Inside a contactor, one insulating insert must close the arc chambers toward the front. Datum, mm: x back from the product's front, y across, z up from mid-height.

- Chambers, z ±11.7: 6.2 wide at y 17.4, 8.7 and 0; also y −13.8 to −5.6 and −20.5 to −15.8.
- It rests on contacts at x 11; the cover presses on it at x 1.
- Partitions at y 13.05, 4.35, −4.35 and −14.8 are notched, z ±5.15, for a sliding bar, front x 14. Close the notches ahead of the bar and guide it.
- The bar's post, y −12 to −8.45, z ±2.5, passes forward and moves from −0.2 to +3.2 in y.
- Wires come inward past screws at z ±16.8 (y −17.4: ±17.6); stop them about 4 past the screw axis.
- A suppressor blade passes at y −20.5 to −18.5, |z| 10.2 to 12.6.
- Arcs from 72 A at 400 V; 1,000,000 a year.

Arcs burn right behind this piece, so I choose PA6-GF30 V0: it resists flame and the glass keeps it stiff when hot. The shape is open from front and back, so a two-part injection mould makes it without slides.

A plate 1.2 mm thick lies on the contacts, with a tray over each chamber at 0.1 mm of play a side or more. At the end of each tray a wall stands at |z| 12.9 mm, or 13.7 mm in the coil's bay, and stops the wire 3.9 mm past the screw. The same walls reach forward to x 1, where the cover holds the whole insert down.

Behind the plate, ribs 1.2 mm thick fill the four partition notches. They end at x 13.85, which leaves the bar 0.15 mm to slide. The post runs in a walled well, z ±3, with 0.3 mm left beyond it at full travel. The sliding bar covers the foot of that well.

CAD program (build123d, mm):

```python
"""Arc shield."""

from build123d import *

DRAFT = 0.5
WALL = 1.2
PLAY = 0.2
RUNNING, END_ROOM = 0.3, 0.5  # the carrier's play in its guides and beyond its stroke
PITCH = 8.7
MAIN_Y, AUX_Y, COIL_Y = (2 * PITCH, PITCH, 0), -PITCH, -2 * PITCH
POLE_Y = (*MAIN_Y, AUX_Y)
FIN_Y = tuple(y - PITCH / 2 for y in POLE_Y)
SCREW_Z, COIL_SCREW_Z = 16.8, 17.6
SCREWS = [*((y, SCREW_Z) for y in POLE_Y), (COIL_Y, COIL_SCREW_Z)]
COVER_T = 1
WINDOW_Z = 3
PROBE_Y = (-20.5, -18.5)
PROBE_Z = (10.2, 12.6)
SHELF_X = 12.5
CHAMBER_W = 6.2
CHAMBER_Z = 11.7
AUX_SHIFT, COIL_WALL = 2, 2  # the auxiliary contacts stand off from the third pole, into the coil's bay
AUX_WALL_Y = AUX_Y - CHAMBER_W / 2 - AUX_SHIFT
CHAMBERS = [*((y - CHAMBER_W / 2, y + CHAMBER_W / 2) for y in MAIN_Y), (AUX_WALL_Y, AUX_Y + CHAMBER_W / 2)]
COIL_CHAMBER = (COIL_Y - CHAMBER_W / 2, AUX_WALL_Y - COIL_WALL)
PARTITION_Y = (*FIN_Y[:3], AUX_WALL_Y - COIL_WALL / 2)
STRIP_T = 1.5
PLATE_OUT = 3.4
PLATE_X = SHELF_X - STRIP_T
BAR_X = (14, 22)
BAR_Z = 5
BAR_END = 2 * PITCH + CHAMBER_W / 2


def about(middle, size):
    return middle - size / 2, middle + size / 2


def boss(x, y, z, draft=DRAFT, radius=0, mode=Mode.ADD):
    """Extrudes the rectangle y by z from x[0] to x[1], narrowing by the draft."""
    with BuildSketch(Plane((x[0], sum(y) / 2, sum(z) / 2), x_dir=(0, 1, 0), z_dir=(x[1] - x[0], 0, 0))) as outline:
        Rectangle(abs(y[1] - y[0]), abs(z[1] - z[0]))
        if radius:
            fillet(outline.vertices(), radius)
    extrude(outline.sketch, abs(x[1] - x[0]), taper=draft, mode=mode)


def pocket(x, y, z, draft=DRAFT, radius=0):
    boss(x, y, z, draft, radius, Mode.SUBTRACT)


plate, rib = (PLATE_X - WALL, PLATE_X), (PLATE_X, BAR_X[0] - RUNNING / 2)
with BuildPart() as shield:
    # A tray over each chamber; its end walls stop the wires, and the cover holds them down on the terminals
    boss(plate, about(0, 2 * BAR_END - PLAY), (0, BAR_Z), 0)
    for (a, b), (y, z) in zip([*CHAMBERS, COIL_CHAMBER], SCREWS):
        end, end_z = (y - (CHAMBER_W - PLAY) / 2, b - PLAY / 2), z - PLATE_OUT - END_ROOM
        boss(plate, (a + PLAY / 2, end[1]), (0, CHAMBER_Z - PLAY / 2), 0)
        boss(plate, end, (0, end_z), 0)
        boss((plate[0], COVER_T), end, (end_z - 1, end_z))
    pocket(plate, PROBE_Y, PROBE_Z, 0)
    mirror(about=Plane.XY)
    # Ribs close the notches of all four partitions and guide the carrier
    for y in PARTITION_Y:
        boss(rib, about(y, WALL), (-BAR_Z, BAR_Z))
    for y in ((PARTITION_Y[0], BAR_END - 1), (1 - BAR_END, PARTITION_Y[3])):
        boss(rib, y, about(0, WALL))
    # The flag's post runs in a well whose foot the carrier's bar keeps shut
    boss(rib, (PARTITION_Y[3], PARTITION_Y[2]), about(0, 2 * (WINDOW_Z + WALL)))
    pocket((plate[0], rib[1]), (PARTITION_Y[3] + WALL / 2, PARTITION_Y[2] - WALL / 2), (-WINDOW_Z, WINDOW_Z))

result = shield.part
```
